- Job: stiffen the upright plate that carries a tracked chassis's drive motor, where it runs back from a cross member.
- Datum: the vertical corner between the plate's inner face and the member's rear face.
- The motor plate is 15 mm thick, 79 mm high at the corner and 201 mm high 223 mm behind it, with straight edges between. A second plate backs its outer face for the first 87 mm. The motor's axis is 250 mm behind the corner.
- The member's rear face has a flat band 22 mm high.
- Room: the motor's flange begins 177 mm behind the corner. A welded pad begins 73 mm inboard along the member.
- Load: 1.6 kN sideways at the motor's axis, from standing across a 20° slope, and 260 N m of bending from the track's pull.
- Mud and water.
- 400 a year.

Unbraced, the motor plate is free for 163 mm behind the plate that backs it. There it sees 1.6 x 163 + 260 = 520 N m on a section 127 x 15 mm, or 109 MPa. A flat triangle lying in that corner works in its own plane, so thin plate is enough.

I make it 160 mm along the motor plate and 70 mm along the member. That leaves 17 mm to the flange and 3 mm to the pad. The free length falls to 90 mm and the plate's stress there to about 65 MPa.

It is laser-cut from 6 mm S235, which sits within the member's 22 mm flat with room for a fillet below. The inner corner is clipped by 6 mm to clear the weld already there. The two tips end in 3 mm lands, because a sharp point would burn away in welding.

The model, in OpenSCAD:

```openscad
// Motor brace.

$fn = 96;

gusset_clip = 6;
brace_l = 160;
brace_w = 70;
brace_t = 6;

// A triangle with blunt tips, its corner clipped to clear the weld there.
module gusset(length, width, t, clip = gusset_clip, land = 3) {
    linear_extrude(height = t)
        polygon([
            [clip, 0], [length, 0], [length, land],
            [land, width], [0, width], [0, clip]
        ]);
}

gusset(brace_l, brace_w, brace_t);
```
